A grinding wheel is built from five abrasive segments, each held in a steel pocket by two screws. The screws mustn't bear on the brittle abrasive directly, so a loose pad goes between each screw and its segment.

All radii are from the wheel's axis. The segment's inner face is hollow, at radius 210 mm. The pocket's inner wall is at 204 mm. An M10 set screw with a flat 7 mm end comes outward through that wall, 20 mm above the pocket's lower rim. Along the arc there are at least 16 mm free to each side of the screw.

Allow 5 kN from each screw, which is 10 N m on the key. Centrifugal force presses the segment against the outer wall, away from the pad. Coolant and grit get everywhere, and the pads are taken out at every change of segments. Ten to a wheel and 40 machines a year make 400.

The pad has to spread a screw's point load over abrasive that would crack under it. The screw's end has 38 mm², so 5,000 N would press with 130 N/mm². The pad is 24 mm along the arc and 28 mm high, 672 mm², which brings this down to 7.4 N/mm² on average.

That only works if the whole face touches. The face toward the segment is therefore milled to the segment's own 210 mm radius. A flat pad would bear on its two upright edges only.

The pad is 5 mm thick in the middle, 1 mm less than the gap between wall and segment. A pad of the full 6 mm would have no play: with a pad or segment a tenth too thick, or a little grit, it wouldn't go in or come out. The screw takes up the 1 mm that this leaves. Through 5 mm of steel the load spreads at about 45° to a circle of 17 mm, 227 mm², so the abrasive behind the screw bears some 22 N/mm², still only a sixth of the screw's 130 N/mm². The back is flat for the screw. Its lower edge stays 6 mm above the pocket's rim.

C45 takes the screw's 130 N/mm² without being dented. The pad is milled from a block, as 400 small pieces a year don't call for a tool of their own, and then blackened.

CAD program (OpenSCAD, mm):

```openscad
// Segment pad. The origin is in the middle of its flat back; the wheel's axis lies above it.

$fn = 96;

WHEEL_BORE = 420;
WIDTH = 24;
LENGTH = 28;
HEIGHT = 5;  // 1 less than the gap between wall and segment
eps = 0.1;

// The underside follows the wheel bore, whose axis runs along y.
rotate([90, 0, 0])
    linear_extrude(height = LENGTH, center = true)
        intersection() {
            translate([-WIDTH / 2, -HEIGHT - eps])
                square([WIDTH, HEIGHT + eps]);
            translate([0, WHEEL_BORE / 2 - HEIGHT])
                circle(d = WHEEL_BORE, $fn = 720);
        }
```
